A bought DC motor has to close the end of a planetary gearbox and stay in line with it. This part goes between them. Let z = 0 be its face toward the gears.

The motor is 58 mm across and weighs about 1 kg. It has a 22 mm pilot, 2 mm long, and four M4 threads, 8 mm deep, on a 36 mm circle. Its pinion is 12 mm across and works in front of z = 0. The gearbox is a steel ring, 58 mm outside, with a socket 50 mm across and 9.2 mm deep. Four countersunk M3 x 10 screws come in through the ring's side at 45, 135, 225 and 315 deg, 4.5 mm behind z = 0. A loose thrust washer, 16 x 41 mm, runs against our face, so nothing may stand out of it. Motor torque is under 0.3 N m. A tube with a 59 mm bore goes over everything.

The loads are slight, so alignment and access shape this part. It is turned from 6061-T6 bar, with the 49.96 mm spigot for the gearbox and the 22 mm bore for the motor's pilot on one axis.

The spigot is 9 mm long in a 9.2 mm socket. A 58 mm collar behind it, 1.5 mm thick, therefore seats on the ring's end and fixes the depth, and stays inside the tube.

The motor's screws go in from the gear side before the gearbox is closed. Their heads sit in counterbores 5 mm deep, 1 mm below the face, where the washer cannot catch them. That leaves 5.5 mm of plate under each head, and an M4 x 12 screw reaches 6.5 mm into the motor.

The plate is then held from the side: four M3 threads, 8 mm deep, lie at 45 deg between the counterbores. The motor can be fitted complete and fastened from outside.

The part in CadQuery (millimetres):

```python
"""Motor plate."""

from math import radians, tan
import cadquery as cq

LEAD_IN = 0.5  # chamfer on bores, spigots and shaft ends
SLIP = 0.04  # off the diameter of a spigot or a sliding shaft
GEARBOX_D = 58
TIE_COUNTERBORE = (7.5, 5)
MOTOR_PLATE_D, MOTOR_PLATE_SPIGOT, MOTOR_PLATE_T = 50, 9, 10.5
SIDE_SCREW = (3, 10)
SIDE_SCREW_ANGLE = 45
SIDE_THREAD = 8
MOTOR_PILOT = (22, 2)
MOTOR_SCREW_CIRCLE, MOTOR_SCREW = 36, (4, 12)
PITCH = {3: 0.5, 4: 0.7, 5: 0.8, 6: 1, 10: 1.5}  # ISO 261 coarse
CLEARANCE = {3: 3.4, 4: 4.5, 5: 5.5, 6: 6.6}  # ISO 273


def tap_drill_depth(d, depth):
    return depth + 3 * PITCH[d]


def tapped(d, depth, point=140):
    """The room of a blind tapped hole that runs down from z = 0, with its drill point and thread."""
    drill_r = (d - PITCH[d]) / 2
    drill_depth = tap_drill_depth(d, depth)
    return (
        cq.Workplane("XZ")
        .polyline([
            (0, 1),
            (d / 2, 1),
            (d / 2, -depth),
            (drill_r, -depth),
            (drill_r, -drill_depth),
            (0, -drill_depth - drill_r / tan(radians(point / 2))),
        ])
        .close()
        .revolve(360, (0, 0, 0), (0, 1, 0))
    )


plate = (
    cq.Workplane("XY")
    .circle((MOTOR_PLATE_D - SLIP) / 2)
    .extrude(MOTOR_PLATE_SPIGOT)
    .faces("<Z").edges().chamfer(LEAD_IN)
    .faces(">Z").workplane()
    .circle(GEARBOX_D / 2)
    .extrude(MOTOR_PLATE_T - MOTOR_PLATE_SPIGOT)
    .faces(">Z").workplane()
    .hole(MOTOR_PILOT[0])
    .faces(">Z").edges().chamfer(LEAD_IN)
    .faces("<Z").workplane()
    .polarArray(MOTOR_SCREW_CIRCLE / 2, 0, 360, 4)
    .cboreHole(CLEARANCE[MOTOR_SCREW[0]], *TIE_COUNTERBORE)
)

side_hole = (
    tapped(SIDE_SCREW[0], SIDE_THREAD, point=118)
    .rotate((0, 0, 0), (0, 1, 0), 90)
    .translate((MOTOR_PLATE_D / 2, 0, MOTOR_PLATE_SPIGOT / 2))
)
for k in range(4):
    plate = plate.cut(side_hole.rotate((0, 0, 0), (0, 0, 1), SIDE_SCREW_ANGLE + 90 * k))

result = plate
```
